Three soft silicone motor leads, each 2.9 mm thick, run side by side along the top of a quadcopter's arm and must be kept flat on it and safe from stones and propeller wash. The arm is flat and 17 mm wide. Counted along the arm from the craft's centre line, the frame's plates cover it up to 50 mm, and the leads leave the motor at 176 mm, 2.2 mm above the arm. At their inner end the leads carry a plug 19 mm wide, whose outer end lies at 73 mm, and a motor must be changeable in the field without cutting or unsoldering it. Four go on each craft, 40,000 a year.

The plug is wider than any duct that suits the arm, so a closed tube would trap the leads. I use a flat PVC duct with a slit along one side, sawn from a continuous profile and stuck to the arm.

The slit is 2.4 mm high, less than a lead's 2.9 mm. The soft insulation squeezes through when pressed or pulled, but does not slip out by itself.

Inside, the duct measures 9.4 x 3.4 mm, which holds the three leads in one row with little play. With 0.8 mm walls it is 11 x 5 mm outside, so 3 mm of arm shows on each side.

It is 74 mm long, from 85 to 159 mm. That leaves 17 mm of free lead at the motor, and slack at the inner end for joining the plug.

The model, in build123d:

```python
"""Lead sleeve, along x from its inner end, which lies 85 mm along the arm from the craft's centre line; z = 0 at half its height, 2.5 mm above the arm."""

from build123d import *

SLEEVE_W, SLEEVE_H, SLEEVE_WALL, SLEEVE_R, SLEEVE_FROM, SLEEVE_TO = 11, 5, 0.8, 1.2, 85, 159
SLEEVE_SLIT = 2.4  # along its aft side: the soft leads are pressed in, and pulled out, with their plug on


def flipped(corners, sx=1, sy=1):
    return [(sx * x, sy * y, r) for x, y, r in corners]


def outline(corners):
    """A polygon of corners (x, y, radius), each rounded."""
    with BuildSketch() as sketch:
        Polygon(*[c[:2] for c in corners], align=None)
        for x, y, r in corners:
            if r:
                fillet(sketch.vertices().sort_by_distance((x, y, 0))[0], r)
    return sketch.sketch


def sleeve_section():
    """A flat duct, slit along +y."""
    wide, high, inner = SLEEVE_W / 2, SLEEVE_H / 2, SLEEVE_R - SLEEVE_WALL
    upper = [(-wide, high, SLEEVE_R), (wide, high, SLEEVE_R), (wide, SLEEVE_SLIT / 2, 0), (wide - SLEEVE_WALL, SLEEVE_SLIT / 2, 0), (wide - SLEEVE_WALL, high - SLEEVE_WALL, inner),
             (SLEEVE_WALL - wide, high - SLEEVE_WALL, inner)]
    return upper + flipped(upper[::-1], sy=-1)


with BuildPart() as sleeve:
    extrude(Plane.YZ * outline(sleeve_section()), SLEEVE_TO - SLEEVE_FROM, dir=(1, 0, 0))

result = sleeve.part
```
